- Joins a lifting arm's floor to the guide block that runs on a vertical rail. There is one at each side: two a year.
- Datum: the floor's top, in the plane of the block's mounting face.
- Guide block: face 48 mm wide, its middle 27 mm above the floor, with four M6 threads on 35 x 35 mm, 8 mm deep.
- Floor: ends flush with the block's face. Two M5 screws come up through it, 5 mm in from that face and 7.5 mm either side of the middle; they reach 10 mm above it.
- Load: when the tool presses, 18.5 N m tips the plate along its 48 mm width.

Two faces at right angles have to meet: the block's, upright, and the floor's, level. A plain plate of 55 x 48 x 10 mm, standing on its edge, does this and needs no bracket. It is milled from 6061-T6.

Four M6 counterbores sink the heads into the free side. The two M5 threads rise 13 mm from the lower edge, to the height of the lower counterbores. At 7.5 mm from the middle they pass between them, with 2 mm of metal to spare.

The tipping load turns the plate about one end of its foot, 24 mm from the middle. The farther screw then takes 18,500 x 31.5 / (31.5² + 16.5²) = 460 N, which is light work for an M5.

The model, in CadQuery:

```python
"""Block plate. The face on the Z block is x = 0."""

import cadquery as cq

BOTH = (-1, 1)
G_EIGHTH = 9.73  # the G1/8 port of ISO 228
PITCH = {3: 0.5, 4: 0.7, 5: 0.8, 6: 1.0, 8: 1.25, G_EIGHTH: 0.907, 10: 1.0, 22: 1.5}
TAP_DRILL = {3: 2.5, 4: 3.3, 5: 4.2, 6: 5.0, 8: 6.8}
CLEARANCE = {3: 3.4, 4: 4.5, 5: 5.5, 6: 6.6, 8: 9.0}
COUNTERBORE = {4: 8, 5: 10, 6: 11}
SUNK = {4: 4.5, 5: 5.5, 6: 6.5}
THREAD_DEPTH = {4: 9, 5: 13, 6: 14, 8: 18}  # blind threads
PLATE_T = 10
BLOCK_W = 48
BLOCK_HOLES = 35
BLOCK_PLATE_H, Z_BLOCK_RISE, PLATE_SCREW_Y = 55, 27, 7.5


def tapped(body, plane, points, size):
    """Blind threads, drilled three pitches deeper."""
    depth = THREAD_DEPTH[size]
    return (
        body.copyWorkplane(plane)
        .pushPoints(points)
        .cboreHole(TAP_DRILL[size], size, depth, depth + 3 * PITCH[size])
    )


def counterbored(body, plane, spacing, size, through):
    """Clearance holes that sink a socket screw's head."""
    return (
        body.copyWorkplane(plane)
        .rarray(spacing, spacing, 2, 2)
        .cboreHole(CLEARANCE[size], COUNTERBORE[size], SUNK[size], through)
    )


plate = cq.Workplane("XY").box(
    PLATE_T, BLOCK_W, BLOCK_PLATE_H, centered=(False, True, False)
)
plate = counterbored(
    plate, cq.Workplane("YZ", origin=(PLATE_T, 0, Z_BLOCK_RISE)), BLOCK_HOLES, 6, PLATE_T
)
plate = tapped(
    plate,
    cq.Workplane("YX", origin=(PLATE_T / 2, 0, 0)),
    [(s * PLATE_SCREW_Y, 0) for s in BOTH],
    5,
)

result = plate
```
